A window robot's rubber track runs in an airtight tunnel that is open only toward the glass, and this is the half away from the robot's middle. From the drive axle (mm; x along the track, y away from the glass, z from the joint between the halves, this half at minus z), the belt is 18 wide and 20 in outer radius round wheels at x 0 and -80, whose flanges are 19 in radius and reach z -10.5. The 3 mm drive axle ends at z -16; the idler's axle sits in a block, 14.5 x 6.4 and reaching z -18.2, which a 2.2 mm screw at z -15.6 must draw 1 mm either way. The floor's foam gasket, 1.5 thick, lies on y -15, and 2.9 mm screws come down at x 28.5 and -108.5, z -6.5, onto posts at y -4. The other half has a rebate along the joint, 1.4 deep and out to 22.4 from the axles, and takes 2.9 mm screws at x -27 and -53, y 0. An axle sees up to 110 N of belt pull and 28 N from the glass, wet, with 3.3 kPa of suction inside; 60,000 a year.

Suction, water and axle loads all meet here, so the tunnel half is one PC-ABS moulding, a plastic that hardly swells in the wet and keeps the axles in place.

Its inside clears the belt by 1.2 mm, of which 0.2 mm is left round the idler when its block is drawn right back, and the side plate lies 0.5 mm beyond the wheel flanges, near enough to keep them on their wheels. The tunnel's wall is 2.1 to 2.4 mm thick and its foot ends at y -14, or by the draft at y -13.9 next to the joint, which squeezes the gasket from 1.5 mm to between 1 and 1.1 mm. A tongue 1.2 mm high along the joint enters the other half.

The drive axle stands in a blind 3.1 mm seat, 5 mm deep. The idler's block slides in a shut pocket with 1 mm to spare at each end, and a hole in its end wall passes the tension screw. Two sunk screw bosses stand between the belt's runs, at x -27 and -53, where they clear the wheel flanges by 3 mm, and the idler's still by 2 mm when its block is right forward. Side pins form the holes that lie across the mould's pull.

The model, in CadQuery:

```python
"""Outer track shell."""

import math
import cadquery as cq

WALL = 2
THIN = 1.6
DRAFT, FINE = 1, 0.6  # degrees; fine on ribs and in bores
BIG, SMALL = 2.9, 2.2  # thread-forming screws
CLEAR = {BIG: 3.2, SMALL: 2.5}
RECESS = {BIG: 6.4, SMALL: 5}
LEAD_IN = 0.3
WHEELBASE = 80
AXLE_D = 3
HUB_D = 7
HOOD_R, HOOD_T, HOOD_Z, HOOD_FOOT = 21.2, 2.4, 11, -14
SIDE_Z = HOOD_Z + WALL
HOOD_SCREWS = [(-27, 0), (27 - WHEELBASE, 0)]
LUG_X, LUG_Y, LUG_T, LUG_Z = 28.5, -4, 2.5, 6.5
AXLE_START = -16
BLOCK_X, BLOCK_W, BLOCK_TOP, TENSION_Z, TAKE_UP = (-11, 3.5), 6.4, 18.2, 15.6, 1  # two screws draw the idler's blocks back until each run of the belt has 20 N
SEAT = 0.1


def lean(height, draft=DRAFT):
    return abs(height) * math.tan(math.radians(draft))


def span(x0, x1, y0, y1, r=0):
    """A rectangle, with round corners if r is given."""
    outline = cq.Sketch().push([((x0 + x1) / 2, (y0 + y1) / 2)]).rect(x1 - x0, y1 - y0).reset()
    return outline.vertices().fillet(r).reset() if r else outline


def pull(outline, z0, z1, draft=DRAFT):
    """Extrudes an outline from z0 to z1; it narrows toward z1 by the draft."""
    body = cq.Workplane("XY").placeSketch(outline).extrude(abs(z1 - z0), taper=draft)
    if z1 < z0:
        body = body.mirror("XY")
    return body.translate((0, 0, z0))


def rounds(spots, d, z0, z1, draft=DRAFT):
    """Round bosses or cores from z0 to z1, d across at z1 and wider toward z0 by the draft."""
    outline = cq.Sketch().push(spots).circle(d / 2 + lean(z1 - z0, draft)).reset()
    return pull(outline, z0, z1, draft)


def bores(spots, d, z0, z1):
    """Straight holes from z0 to z1, with a lead-in at z0."""
    lead_in = rounds(spots, d, z0, z0 + math.copysign(LEAD_IN, z1 - z0), 45)
    return rounds(spots, d, z0, z1, 0).union(lead_in)


IDLER = (-WHEELBASE, 0, 0)


def hood_outline(r, foot=HOOD_FOOT):
    """The tunnel over both wheels, r from their axles and open toward the glass."""
    return span(-WHEELBASE - r, r, foot, r).vertices(">Y").fillet(r).reset()


def lug_outline():
    return span(-WHEELBASE - LUG_X - 4, LUG_X + 4, LUG_Y, LUG_Y + LUG_T)


def block_outline(grow=0, travel=0):
    return span(BLOCK_X[0] - travel - grow, BLOCK_X[1] + travel + grow, -BLOCK_W / 2 - grow, BLOCK_W / 2 + grow, 0.6 + grow)


def half_hood():
    """A side plate at z = HOOD_Z with half of the tunnel and of its two lugs, and a shut pocket in which the idler's block slides."""
    tension_hole = (
        cq.Workplane("YZ", origin=(BLOCK_X[0] - WHEELBASE, 0, TENSION_Z))
        .circle(CLEAR[SMALL] / 2)
        .extrude(-TAKE_UP - WALL)
    )
    lug_holes = (
        cq.Workplane("XZ", origin=(0, LUG_Y - 1, 0))
        .pushPoints([(LUG_X, LUG_Z), (-WHEELBASE - LUG_X, LUG_Z)])
        .circle(CLEAR[BIG] / 2)
        .extrude(-LUG_T - 2)
    )
    return (
        pull(hood_outline(HOOD_R + HOOD_T), HOOD_Z, SIDE_Z, 0)
        .union(pull(lug_outline(), HOOD_Z, SIDE_Z, 0))
        .union(pull(block_outline(THIN + 0.1, TAKE_UP), SIDE_Z, BLOCK_TOP + 0.1 + THIN, FINE).translate(IDLER))
        .cut(pull(block_outline(0.08, TAKE_UP), HOOD_Z, BLOCK_TOP + 0.1, FINE).translate(IDLER))
        .cut(tension_hole)
        .union(pull(hood_outline(HOOD_R + HOOD_T), HOOD_Z, 0, FINE))
        .union(pull(lug_outline(), HOOD_Z, 0, FINE))
        .cut(pull(hood_outline(HOOD_R + lean(HOOD_Z), HOOD_FOOT - 2), 0, HOOD_Z))
        .cut(lug_holes)
    )


middle = HOOD_R + HOOD_T / 2
TONGUE_Z = 1.2
tongue = pull(hood_outline(middle - 0.1, HOOD_FOOT + 0.5), 0, TONGUE_Z).cut(
    pull(hood_outline(HOOD_R + 0.25 + lean(TONGUE_Z), HOOD_FOOT - 2), TONGUE_Z, 0)
)

shell = (
    half_hood()
    .mirror("XY")
    .union(tongue)
    .union(rounds(HOOD_SCREWS, RECESS[BIG] + 2 * THIN, -HOOD_Z, 0))
    .cut(rounds(HOOD_SCREWS, RECESS[BIG], -SIDE_Z, -WALL))
    .cut(rounds(HOOD_SCREWS, CLEAR[BIG], -WALL, 0, 0))
    .union(rounds([(0, 0)], HUB_D, -SIDE_Z, AXLE_START - THIN))
    .cut(bores([(0, 0)], AXLE_D + SEAT, -HOOD_Z, AXLE_START))
)

result = shell
```
